This upright wall of a warehouse robot's welded frame holds the inner end of a suspension pin. We need 400 a year.

Measure forward from the wheel axle and up from the top of the base plate.

- Pin: 24.92 mm in diameter, centre 180 forward and 53 up. It brings up to 1.9 kN upwards and must slide in by hand. A lug outside the wall holds its other end in line.
- Base plate: 6 mm thick, with slots of 30.3 x 8.3 mm centred 100 and 220 forward.
- A cross wall butts against the inner face; its outer side lies 270 forward.
- A flat deck rests on top, 112 up.
- The wheel motor, 80 mm square, passes through beside the wall at the axle, and swings about 10 mm up and down.

Dry indoor use.

The slots take an 8 mm plate, so I laser-cut it from S235, which welds well. At the pin 1,900/(25 x 8) gives under 10 MPa, so the thickness is ample.

The wall runs from 55 to 270 mm ahead of the axle. The motor reaches 40 mm forward, which leaves it 15 mm, and the far end finishes flush with the cross wall. Two tabs 30 mm wide locate the wall for welding. They are 4.5 mm deep, so they stay 1.5 mm short of the base's underside.

The pin's hole is 25 mm, 0.08 over the pin. Welding would pull a finished hole out of line with the outer lug, so it is cut undersize and both are reamed together afterwards. The top edge gets a skim allowance and is milled to 112 mm, so that the deck lies flat. I leave the wall solid, with 46 mm of plate above the hole.

The model, in build123d:

```python
"""Pivot web. Ahead of the wheel: the inner side of the fork that holds the suspension pin.

Drawn lying flat: x runs forward from the wheel axle, y up from the top of the base plate.
"""

from build123d import *

THICK = 8
BASE_Z = 26
BASE_T = 6
FLOOR = BASE_Z + BASE_T
BOX, DECK_Z, MOTOR_GAP = 270, 144, 55  # half size of the box of webs, its top, and half the gap for a wheel motor
WEB_HIGH = DECK_Z - FLOOR
TAB_W = 30
TAB_DEEP = 4.5
SIDE_TABS = (100, 220)
PIVOT_Y = 180
PIVOT_Z = 85
PIN_D = 25


def holes(points, d):
    with Locations(points):
        Hole(d / 2)


def tabs(places):
    with Locations([(x, 0) for x in places]):
        Rectangle(TAB_W, TAB_DEEP, align=(Align.CENTER, Align.MAX))


def side_web_outline():
    with BuildSketch(mode=Mode.PRIVATE) as outline:
        with Locations((MOTOR_GAP, 0)):
            Rectangle(BOX - MOTOR_GAP, WEB_HIGH, align=Align.MIN)
        tabs(SIDE_TABS)
    return outline.sketch


with BuildPart() as web:
    extrude(side_web_outline(), THICK / 2, both=True)
    holes([(PIVOT_Y, PIVOT_Z - FLOOR)], PIN_D)

result = web.part
```
